HSK-A63 toolholders have a short hollow shank with a coolant tube inside. In storage the open end and the tube must be guarded against knocks. This part stores one such holder in a steel tray.

- Shank: 48 mm across at 6.3 mm below the flange, 1:10 taper, 32 mm long. Its bore is 34 mm wide at the open end, and the coolant tube is 12 mm across. The holder rests on its flange, 63 mm across.
- It lifts straight out and must not jam.
- Tray: 2 mm painted steel with a slot 80 mm wide. Places follow every 74.2 mm along the slot, and rows are 107 mm apart.
- Fitted and removed by hand, with at most 80 N to push it in. It must withstand a pull of 50 N.
- Weight of the holder: 27 N.
- Coolant runs off the holder and must drain.
- Yearly quantity: 15,000.

A cup guards the open shank from the side and from below. It is 33 mm deep, so the 32 mm shank hangs 1 mm clear of the floor and the flange takes the weight. Eight fins, 49.2 mm across at the top, follow the 1:10 taper with play, so it cannot jam.

A hollow post, 32 mm across, rises from the floor into the shank. Its raised ring has a countersunk bore that surrounds the coolant tube. Liquid leaves through this bore and through two 4 mm holes in the floor.

The part is moulded in ABS with 2.5 mm walls. Hollowing the post from below keeps them even. A skirt of 103 x 74 mm stands on the steel either side of the slot. Two hooks spring out 0.5 mm below the 2 mm sheet, which leaves room for paint. Four rigid keys centre the part across the slot and take the side loads.

The part in CadQuery (millimetres):

```python
"""Cup insert."""

import math
import cadquery as cq

SHEET = 2
SLOT_W = 80
INSERT_L = 103
INSERT_W = 74
INSERT_H = 17
WALL, DRAFT, INSERT_R, EDGE_R = 2.5, 1, 1.5, 0.8
SHOULDER_H, PAD_L, PAD_W, PAD_DRAFT = 15, 74, 71, 10  # raised middle
NOTCH_W, NOTCH_FLARE, EAVE_X, TOE_X = 43, 5, 46.5, 47.5
TOE_LIFT = 0.9  # the toe dips as its hook bends
HOOK_X = SLOT_W / 2 - 0.2
HOOK_BACK, CEILING = HOOK_X - WALL, SHOULDER_H - WALL
LEAN = 0.3  # draft over a short face
HOOK_W, HOOK_DROP, SLIT_W = 16, 6.5, 2.2
BARB, BARB_LAND, BARB_Z = 1, 0.7, -SHEET - 0.5  # with room for the powder
KEY_W, KEY_PITCH, KEY_LEAD = 10, 32, 1.2  # rigid keys beside the hooks locate the insert across its slot
RIB_T, RIB_H, RIB_ANGLES = 1.5, 12, (45, 90, 135)
MOUTH = 0.5  # default chamfer of a socket; the cup has CUP_MOUTH instead
FINS, FIN_T = 8, 2.2  # ribs in the cup that centre the shank
CUP_D, CUP_SLOPE = 49.2, 1 / 20  # HSK-A63, ISO 12164-1: 1:10, with play so that the flange bears
CUP_BORE, CUP_MOUTH = 50.8, 1.3  # between the fins; the mouth's chamfer runs on over them
CUP_DEPTH, DRAIN_D, DRAIN_R = 33, 4, 19.5
POST_D, POST_Z = 32, 7  # enters the hollow shank
POST_RING_D, POST_RING_Z, FUNNEL_D = 18, 12, 16.5  # its bore leads the coolant tube in


def insert_block(inset=0):
    """The notched body of an insert, or its hollow if inset by the wall."""
    x, y, back = INSERT_L / 2 - inset, INSERT_W / 2 - inset, HOOK_X - inset
    flare = math.tan(math.radians(NOTCH_FLARE))
    mouth = NOTCH_W / 2 + inset - inset * flare
    throat = NOTCH_W / 2 + inset - (INSERT_L / 2 - back) * flare
    right = [(x, -y), (x, -mouth), (back, -throat), (back, throat), (x, mouth), (x, y)]
    left = [(-px, -py) for px, py in right]
    plan = cq.Sketch().polygon([*right, *left, right[0]]).vertices().fillet(INSERT_R)
    pad_plan = cq.Sketch().rect(PAD_L - 2 * inset, PAD_W - 2 * inset).vertices().fillet(INSERT_R)
    pad = (
        cq.Workplane("XY", origin=(0, 0, SHOULDER_H - inset))
        .placeSketch(pad_plan)
        .extrude(INSERT_H - SHOULDER_H, taper=PAD_DRAFT)
    )
    return cq.Workplane("XY").placeSketch(plan).extrude(SHOULDER_H - inset, taper=DRAFT).union(pad)


def shoulder_edges(block):
    shoulder = block.faces("|Z").faces(">Z[-2]").val()
    return block.newObject(shoulder.outerWire().Edges())


def insert_form():
    """The outside of an insert, its top overhanging the hooks."""
    width = NOTCH_W + WALL
    eave = (
        cq.Workplane("XZ", origin=(0, width / 2, 0))
        .polyline([(HOOK_BACK, CEILING), (EAVE_X, CEILING + LEAN), (EAVE_X - LEAN, SHOULDER_H),
                   (HOOK_BACK, SHOULDER_H)])
        .close()
        .extrude(width)
    )
    form = insert_block().union(eave).union(eave.mirror("YZ"))
    return shoulder_edges(form).fillet(EDGE_R)


def insert_hollow():
    return shoulder_edges(insert_block(WALL)).fillet(EDGE_R)


def insert_shell():
    """Skirt, snap hooks, keys and ribs of the insert; z = 0 stands on the steel."""
    # a toe lies over the steel; the barb under it has a lead-in
    width = HOOK_W + SLIT_W
    hook = (
        cq.Workplane("XZ", origin=(0, width / 2, 0))
        .polyline([(HOOK_BACK, 0), (HOOK_BACK + LEAN, -HOOK_DROP), (HOOK_X - 2 * LEAN, -HOOK_DROP),
                   (HOOK_X + BARB, BARB_Z - BARB_LAND), (HOOK_X + BARB, BARB_Z), (HOOK_X, BARB_Z),
                   (HOOK_X, 0), (TOE_X, TOE_LIFT), (TOE_X, WALL), (HOOK_BACK, WALL + LEAN)])
        .close()
        .extrude(width)
    )
    shell = insert_form().union(hook).union(hook.mirror("YZ")).cut(insert_hollow())

    # slits that free the hooks
    y, foot = width / 2, SLIT_W / 2
    top = foot - (HOOK_DROP + CEILING) * math.tan(math.radians(DRAFT))
    slit = (
        cq.Workplane("YZ", origin=(-INSERT_L / 2, 0, 0))
        .polyline([(y - foot, -HOOK_DROP), (y + foot, -HOOK_DROP), (y + top, CEILING), (y - top, CEILING)])
        .close()
        .extrude(INSERT_L)
    )
    shell = shell.cut(slit).cut(slit.mirror("XZ"))

    keys = (
        cq.Workplane("XY")
        .rarray(HOOK_X + HOOK_BACK, KEY_PITCH, 2, 2)
        .rect(WALL, KEY_W)
        .extrude(-HOOK_DROP, taper=DRAFT)
        .faces("<Z")
        .edges("<X or >X")
        .chamfer(KEY_LEAD)
    )
    shell = shell.union(keys)

    for angle in RIB_ANGLES:
        rib = (
            cq.Workplane("XY", origin=(0, 0, INSERT_H - WALL))
            .transformed(rotate=(0, 0, angle))
            .rect((INSERT_W - WALL) / math.sin(math.radians(angle)) - RIB_T / 2, RIB_T)
            .extrude(-RIB_H, taper=DRAFT / 2)
        )
        shell = shell.union(rib)
    return shell


def socket_room(diameter, slope, depth, mouth=MOUTH):
    """The tapered room of a shank, with a chamfered mouth."""
    r, floor = diameter / 2, INSERT_H - depth
    return (
        cq.Workplane("XZ")
        .polyline([(0, floor), (r - slope * depth, floor), (r - slope * mouth, INSERT_H - mouth),
                   (r + mouth, INSERT_H), (0, INSERT_H)])
        .close()
        .revolve(360, (0, 0), (0, 1))
    )


def post(inset=0):
    """The stepped post in a cup, or its hollow if inset by the wall."""
    r, ring, lean = POST_D / 2 - inset, POST_RING_D / 2 - inset, math.tan(math.radians(DRAFT))
    foot, step, top = INSERT_H - CUP_DEPTH - WALL, POST_Z - inset, POST_RING_Z - inset
    return (
        cq.Workplane("XZ")
        .polyline([(0, foot), (r + lean * (step - foot), foot), (r, step),
                   (ring + lean * (top - step), step), (ring, top), (0, top)])
        .close()
        .revolve(360, (0, 0), (0, 1))
    )


def cone(bottom_r, top_r, height, top_z):
    """An upright cone that hangs from top_z."""
    return cq.Workplane(obj=cq.Solid.makeCone(bottom_r, top_r, height, cq.Vector(0, 0, top_z - height)))


def cup_room():
    fins = (
        cq.Workplane("XY", origin=(0, 0, INSERT_H - CUP_DEPTH))
        .polarArray(CUP_D / 2, 180 / FINS, 360, FINS)
        .rect(CUP_D / 4, FIN_T)
        .extrude(CUP_DEPTH, taper=DRAFT / 2)
    )
    return (
        cone(CUP_BORE / 2 - CUP_SLOPE * CUP_DEPTH, CUP_BORE / 2, CUP_DEPTH, INSERT_H)
        .cut(fins)
        .union(socket_room(CUP_D, CUP_SLOPE, CUP_DEPTH, CUP_MOUTH))
        .cut(post())
        .union(cone(POST_RING_D / 2 - WALL, FUNNEL_D / 2, WALL, POST_RING_Z))
    )


def socket_boss(diameter, slope, depth, wall):
    """The wall round a socket, hanging from the insert's top."""
    r = diameter / 2 + wall
    return cone(r - slope * depth, r, depth, INSERT_H)


# coolant drains
drains = (
    cq.Workplane("XY", origin=(0, 0, INSERT_H - CUP_DEPTH))
    .pushPoints([(DRAIN_R, 0), (-DRAIN_R, 0)])
    .circle(DRAIN_D / 2)
    .extrude(-WALL)
)

result = (
    insert_shell()
    .union(socket_boss(CUP_BORE, CUP_SLOPE, CUP_DEPTH + WALL, WALL))
    .cut(cup_room())
    .cut(post(WALL))
    .cut(drains)
)
```
